An acetal servo shaft needs a bearing where it leaves its ABS cover. The journal is 5.94 mm across. Below the bearing it widens to a 7.4 mm shoulder with a 0.15 mm fillet in the corner, and that shoulder touches the bearing's lower face when the shaft is pulled outwards.

The cover offers a round seat, 10.0 mm nominal and 9.95 to 10.045 mm as moulded. It is 2.5 mm deep, open from inside, where a 0.3 mm bevel widens its mouth to 10.6 mm, and ends at a ledge with a 6.5 mm hole. The bearing must never work loose or turn in it.

The side load reaches about 100 N for seconds at up to 45 rpm, and a third of that lasts. Nobody will oil it after assembly. Room temperature is 0 to 50 C. We need 200,000 a year.

No later oiling and slow turning point to oil-filled sintered bronze. The running length is 2.2 mm, so the pressure is 100 / (6 x 2.2) = 7.6 MPa, at a sliding speed of only 14 mm/s.

The outside is 10.09 mm. Even in the largest seat that leaves 0.045 mm of interference, so every bush grips when new; at the nominal seat it stretches the plastic by 0.9%, and at the smallest by 0.14 / 9.95 = 1.4%. Ester oils can crack ABS held at that strain, so the bush is to be filled with mineral oil. The grip fades as the ABS relaxes, and at 50 C the seat outgrows the bronze by some 0.02 mm as well. The bush stays put even then: a side load drags it round at the bore's 3 mm radius but holds it at the seat's 5 mm, where the friction is at least as high, and it is caught between the ledge and the shaft's shoulder. The 6.0 mm bore gives the journal 0.06 mm of play. The length fills the 2.5 mm seat exactly.

It is a plain ring, pressed, sintered and sized, with both ends alike so it cannot go in the wrong way round. The bevels inside clear the shaft's fillet, and those outside start it in the seat, whose own bevel then takes the square edge at 10.09 mm. Each bevel ends in a flat land 0.15 mm wide, because a punch with a feather edge would chip.

The part in CadQuery (millimetres):

```python
"""Output bush. Oil-filled bronze, pressed into the top cover. Each chamfer ends in a land for the punch."""

import cadquery as cq

BUSH_BORE, BUSH_D, BUSH_LENGTH, BUSH_PRESS, BUSH_EDGE = 6, 10, 2.5, 0.09, 0.15

inner, outer, edge = BUSH_BORE / 2, (BUSH_D + BUSH_PRESS) / 2, BUSH_EDGE
end = [(inner, edge), (inner + edge, edge), (inner + 2 * edge, 0), (outer - 2 * edge, 0), (outer - edge, edge), (outer, edge)]
bush = (
    cq.Workplane("XZ")
    .polyline(end + [(r, BUSH_LENGTH - z) for r, z in end[::-1]])
    .close()
    .revolve(360, (0, 0, 0), (0, 1, 0))
)

result = bush
```
